- Carries the axle of a prosthetic knee, and grips it only above an adjustable body weight.
- Datum: axle centre; x forward, z up, mm.
- Axle: 22 mm, in a bonded bronze sleeve of 24 mm.
- It rocks on an 8 mm pin at (20, −15).
- A hard, greased wedge supports it at (5.5, −20) and falls 15° toward the front. It can be drawn up to 4 forward, to take up wear.
- A stop pad lands level at z = 11.5, from x = 18 to 33.
- A sill at z = −21.5, ahead of x = 22.5, stops it tipping forward. It meets the cheeks in a 3 mm radius.
- A lock pawl, 8 wide, pushes on a face through the axle's centre, tilted 6° back, between radii 14 and 16.5.
- A 4 mm push rod swings below the axle at mid-width, from x = −9 to 8.
- Room: cheeks 28.2 apart, with a 1 mm washer each side; 17.3 from the axle's centre on top, but only up to z = 13.5 ahead of x = 11; x up to 36.
- Load: 1,200 N down and 60 Nm.
- 300 a year.

The block is lever, brake band and lock catch in one. At 60 Nm its jaw presses on the support with (60 + 1.2 × 20) / 0.0127 = 6.6 kN. That calls for steel: 42CrMo4, bought at 30 HRC and milled. Both bores are cut in one set-up, so they stay parallel.

A 2 mm slot runs from the bore down and forward, and a band only 2 mm thick goes round the back of the sleeve. The band bends easily, so force at the jaw closes the slot. The jaw is crowned to a 14 mm radius and keeps its contact as the block rocks. An M10 × 1 hole square to the slot takes disc springs that hold it open up to the set weight.

The width is 26 mm, which leaves 0.2 mm of play between the washers. The pawl's notch has a 1 mm root radius, a 5.5 mm window lets the push rod through, and a chin under the nose lands on the sill.

The part in FreeCAD (millimetres):

```python
"""Clamp block. Weight on the axle rocks it on to the wedge, which shuts the slot. With 1,200 N on the knee and a friction of 0.16 it slips at about 50 Nm.

The jaw bears 12.7 from the pivot: on the greased wedge, the brake's self-servo gain stays under 1 up to a friction of 0.18, and it lets go when the weight comes off.
The thin band and the wide slot follow 0.15 of wear in the sleeve, which takes 2.9 of the wedge's draw."""

import math
import FreeCAD as App
import Part
from FreeCAD import Vector

block_w = 26
pivot = (20, -15)  # brake pivot, ahead of and below the axle
pin_d = 8
boss_r = 16.5
band_r = 14
tooth_end = 104
sleeve_d = 24
nose_top, nose_front, nose_step, chin_front, block_low, block_corner, block_fillet = 11.5, 34, (-4, -10), 31, -21.5, 1, 6.2
nose_hollow, nose_hollow_d, nose_web = (23.5, 0.5), 15, 13
slot_angle, slot_w = -53, 2
jaw_foot, jaw_crown_r, jaw_crown, wedge_angle = (5.5, -20), 14, 8, 15  # where the jaw's crown bears; the wedge falls toward the front
floor_z = -29.5
chin_bevel = 2
chin_bevel_angle = 30
brake_along = 17
brake_mouth = (10.2, 25.5)
brake_tap_low = 17.5
brake_drill_low = 16
brake_room_d = 8.2
brake_room_low = 11.5
plunger_bore = 3.1
window, window_w, window_top = (-9.5, 8.2), 5.5, -4
lock_angle = 6
notch_w, notch_r, notch_root_r = 14, 2.5, 1


def polar(r, angle, centre=(0, 0)):
    return centre[0] + r * math.cos(math.radians(angle)), centre[1] + r * math.sin(math.radians(angle))


def tan(angle):
    return math.tan(math.radians(angle))


notch_plane = App.Placement(Vector(0, 0, 0), App.Rotation(Vector(0, 1, 0), -lock_angle))
slot_plane = App.Placement(Vector(0, 0, 0), App.Rotation(Vector(0, 1, 0), -slot_angle))  # x runs out along the brake's slot


def side(point, y):
    """A point of the side view, at y."""
    return Vector(point[0], y, point[1])


def near(shape, *points):
    """The edges that run across the block at these points of the side view."""
    return [min(shape.Edges, key=lambda e: e.CenterOfMass.distanceToPoint(side(p, 0))) for p in points]


def block_side():
    """A nose for the pad and the pivot, a boss that ends in the lock's tooth, a thin band round the axle, and a crowned jaw that bears on the wedge."""
    centre = polar(jaw_crown_r, 90 - wedge_angle, jaw_foot)
    leave = math.degrees(math.atan2(centre[1], centre[0]) - math.acos((band_r - jaw_crown_r) / math.hypot(*centre)))
    heel, tip = polar(jaw_crown_r, leave, centre), polar(jaw_crown_r, jaw_crown - 90 - wedge_angle, centre)
    nape, tooth = (math.sqrt(boss_r**2 - nose_top**2), nose_top), polar(boss_r, tooth_end)
    band = [polar(band_r, tooth_end + math.degrees(math.acos(band_r / boss_r))), (-band_r, 0), polar(band_r, leave)]
    chin, lip, brow = (chin_front, block_low), (chin_front, nose_step[1]), (nose_front, nose_top)

    def arc(*points):
        return Part.Arc(*[side(p, -block_w / 2) for p in points]).toShape()

    def lines(*points):
        return Part.makePolygon([side(p, -block_w / 2) for p in points]).Edges

    edges = [arc(nape, (0, boss_r), tooth)]
    edges += lines(tooth, band[0])
    edges.append(arc(*band))
    edges += lines(band[-1], heel)
    edges.append(arc(heel, jaw_foot, tip))
    edges += lines(tip, (block_low / tan(slot_angle), block_low), chin, lip, (nose_front, nose_step[0]), brow, nape)
    block = Part.Face(Part.Wire(edges)).extrude(Vector(0, block_w, 0))
    block = block.makeFillet(block_fillet, near(block, nape, lip))
    return block.makeFillet(block_corner, near(block, brow, chin))


def brake_cuts():
    """The brake's slot and the push rod's window. The bonded sleeve has the same cuts."""
    slot = Part.makeBox(2 * boss_r, 2 * block_w, slot_w, Vector(0, -block_w, -slot_w / 2))
    slot = slot.transformed(slot_plane.toMatrix())
    r = window_w / 2
    back, front = window[0] + r, window[1] - r
    outline = Part.Wire([
        Part.LineSegment(Vector(back, -r, window_top), Vector(front, -r, window_top)).toShape(),
        Part.Arc(Vector(front, -r, window_top), Vector(window[1], 0, window_top), Vector(front, r, window_top)).toShape(),
        Part.LineSegment(Vector(front, r, window_top), Vector(back, r, window_top)).toShape(),
        Part.Arc(Vector(back, r, window_top), Vector(window[0], 0, window_top), Vector(back, -r, window_top)).toShape(),
    ])
    return [slot, Part.Face(outline).extrude(Vector(0, 0, floor_z))]


def notch_room():
    """The lock's notch, with a round root under its tooth."""
    room = Part.makeBox(boss_r, notch_w, boss_r, Vector(0, -notch_w / 2, band_r))
    room = room.makeFillet(notch_r, [e for e in room.Edges if e.BoundBox.ZLength > 1])
    room = room.makeFillet(notch_root_r, [e for e in room.Edges if e.CenterOfMass.z < band_r + 0.01])
    return room.transformed(notch_plane.toMatrix())


part = block_side()
for d, centre in (sleeve_d, (0, 0)), (pin_d, pivot):
    part = part.cut(Part.makeCylinder(d / 2, 2 * block_w, side(centre, -block_w), Vector(0, 1, 0)))
for tool in brake_cuts():
    part = part.cut(tool)
part = part.cut(notch_room())

# the chin's edges clear the fork's root radius
bevel = Part.Face(Part.makePolygon([
    Vector(0, block_w / 2 - chin_bevel, block_low),
    Vector(0, block_w / 2, block_low),
    Vector(0, block_w / 2, block_low + chin_bevel * tan(chin_bevel_angle)),
    Vector(0, block_w / 2 - chin_bevel, block_low),
])).extrude(Vector(chin_front, 0, 0))
part = part.cut(bevel).cut(bevel.mirror(Vector(0, 0, 0), Vector(0, 1, 0)))

for d, low in (brake_mouth, (10, brake_tap_low), (9, brake_drill_low), (brake_room_d, brake_room_low), (plunger_bore, 0)):  # M10 x 1, the disc springs' room and the plunger's way
    bore = Part.makeCylinder(d / 2, nose_front, Vector(brake_along, 0, low))
    part = part.cut(bore.transformed(slot_plane.toMatrix()))
part = part.cut(Part.makeCylinder(2, chin_front - pivot[0], side(pivot, 0), Vector(1, 0, 0)))
for way in (-1, 1):  # two hollows save weight
    part = part.cut(Part.makeCylinder(nose_hollow_d / 2, block_w, side(nose_hollow, way * nose_web / 2), Vector(0, way, 0)))

result = part.removeSplitter()
Part.show(result)
```
